On the load side of a 690 V tap-off unit, a removable insulating cover must keep fingers out of four contact jaws and five cable terminals and screen the jaws from each other, in air at about 65 °C. Heights are from the carrier's deck, X runs from the jaws' centres toward the cable and Y from the middle pole: the jaws, 18 mm long and 47 high, stand at Y -36, 0, 36 and 67; the terminals, for 50 mm² cores, at X 38, Y 0, ±36 and ±67; lane walls 23 high, at Y ±18, ±54 and ±80, run from X -20.5, where the supply side's cover ends, to X 80; the deck ends at X 84, Y ±92; and two posts, also 23 high with 2.8 mm pilot holes, stand at X 38, Y ±88. Blades 3 x 18 mm swing down into the jaws about an axis at X 204, height 87, until their tips are 31 high, while barriers overhead limit the height to 56; yearly need is 10,000.

Blades must get in where fingers must not, so a flat lid on the lane walls carries a hood with one slotted cell for each jaw. The hood's ceiling clears the jaws by 4 mm, and its top, at 54 mm, stays 2 mm under the barriers.

Each slot is 6 mm wide: 1.5 mm to spare on each side of a blade, and half the width of a 12 mm test finger. The blades swing, so an entering tip stands about 5 mm further from the hinge than when shut. The slots are therefore 26 mm long and set 2 mm off the jaws' centres, away from the hinge. A 1.4 mm chamfer leads the blades in.

At the cable end a skirt drops to 0.3 mm above the deck and closes the lanes. Five gaps 17 mm wide, open at the bottom, let the lid come down over fitted cores.

Flame-retardant PA6-GF30 insulates and stays stiff when warm. Cells and gaps open downward and the slots run through, so the mould pulls straight, without slides. Outer walls are 2.4 mm. Two screws hold the lid.

The part in CadQuery (millimetres):

```python
"""Load shield. Here the carrier's deck lies at Z = 20 and the jaws' centres at X = 12."""

from math import radians, tan
import cadquery as cq

WALL, RIB, PLAY, DRAFT = 3, 2.4, 0.3, 0.6
SLOPE = tan(radians(DRAFT))
SIDES = (1, -1)
EDGE_R = 2
POLE, FUSE_X, REACH = 36, -60, 72
POLES = (POLE, 0, -POLE)
LOAD_X = FUSE_X + REACH
TERMINAL_X = 50
OUTER_Y = 67
LANE_WALLS = (*[k * POLE for k in (-1.5, -0.5, 0.5, 1.5)], 2 * OUTER_Y - 1.5 * POLE)
BAR_T = 3
JAW_W = 18
SLOT_EASE = 0.01
DECK_Z = 20
LOAD_TOP = 43
HOOD_TOP = 74
HOOD_HALF = 20
CABLE_GAP = 17
DECK_RIGHT, DECK_HALF, SHIELD_SPLIT = 96, 92, -8.5
CLEAR = 3.7
LOAD_POSTS = [(TERMINAL_X, s * 88) for s in SIDES]
TERMINALS = [(TERMINAL_X, y) for y in (OUTER_Y, *POLES, -OUTER_Y)]


def shape(points, r=0):
    """A polygon with rounded corners."""
    outline = cq.Wire.makePolygon([cq.Vector(x, y, 0) for x, y in points], close=True)
    face = cq.Face.makeFromWires(outline)
    return face.fillet2D(r, face.Vertices()) if r else face


def rect(x0, x1, y0, y1, r=0):
    return shape([(x0, y0), (x1, y0), (x1, y1), (x0, y1)], r)


def centred(x, y, half_x, half_y, r=0):
    return rect(x - half_x, x + half_x, y - half_y, y + half_y, r)


def grown(face, amount):
    if not amount:
        return face
    return cq.Face.makeFromWires(face.outerWire().offset2D(amount, "arc")[0])


def lofted(face0, z0, face1, z1):
    """A straight-sided solid between two outlines."""
    sections = [
        face.outerWire().moved(cq.Location(cq.Vector(0, 0, z)))
        for face, z in ((face0, z0), (face1, z1))
    ]
    return cq.Workplane(obj=cq.Solid.makeLoft(sections, True))


def drafted(face, z0, z1, grow=0):
    """Extrudes the face from z0 to z1, narrowing by the draft."""
    return lofted(grown(face, grow), z0, grown(face, grow - abs(z1 - z0) * SLOPE), z1)


def deck_line():
    deck = rect(SHIELD_SPLIT, DECK_RIGHT, -DECK_HALF, DECK_HALF)
    return deck.fillet2D(3, [v for v in deck.Vertices() if v.X > 0])


def hood_line(x, walls):
    return rect(x - HOOD_HALF, x + HOOD_HALF, walls[0] - 1.5, walls[-1] + 1.5, 4)


def blade_slot(x, y):
    """A slot through the hood's top, its ends eased a little more than its sides."""
    half_x, narrowing = JAW_W / 2 + 4, RIB * SLOPE
    mouth = centred(x, y, half_x, BAR_T, 1)
    foot = centred(x, y, half_x - narrowing - SLOT_EASE, BAR_T - narrowing, 1 - narrowing)
    return lofted(mouth, HOOD_TOP, foot, HOOD_TOP - RIB)


def shield():
    """A lid on the carrier's lanes, with a slotted cell over each isolating jaw."""
    body = drafted(deck_line(), LOAD_TOP, LOAD_TOP + RIB)
    body = body.union(drafted(hood_line(LOAD_X, LANE_WALLS), LOAD_TOP, HOOD_TOP))
    body = body.faces(">Z").edges().fillet(EDGE_R)

    for y0, y1 in zip(LANE_WALLS, LANE_WALLS[1:]):
        cell = drafted(hood_line(LOAD_X, (y0, y1)), LOAD_TOP, HOOD_TOP - RIB, grow=-RIB)
        body = body.cut(cell).cut(blade_slot(LOAD_X - 2, (y0 + y1) / 2))

    slots = body.faces(">Z").val().innerWires()
    body = body.newObject([edge for wire in slots for edge in wire.Edges()]).chamfer(1.4)  # leads the blades in

    screws = (
        cq.Workplane("XY", origin=(0, 0, LOAD_TOP))
        .pushPoints(LOAD_POSTS)
        .circle(CLEAR / 2)
        .extrude(HOOD_TOP - LOAD_TOP)
    )
    return body.cut(screws)


# A skirt closes the lanes round the cables
part = drafted(centred(DECK_RIGHT - 2, 0, RIB / 2, LANE_WALLS[-1] + 1), LOAD_TOP, DECK_Z + PLAY)
for _, y in TERMINALS:
    part = part.cut(drafted(centred(DECK_RIGHT, y, 10, CABLE_GAP / 2), DECK_Z, LOAD_TOP - WALL))

result = part.union(shield())
```
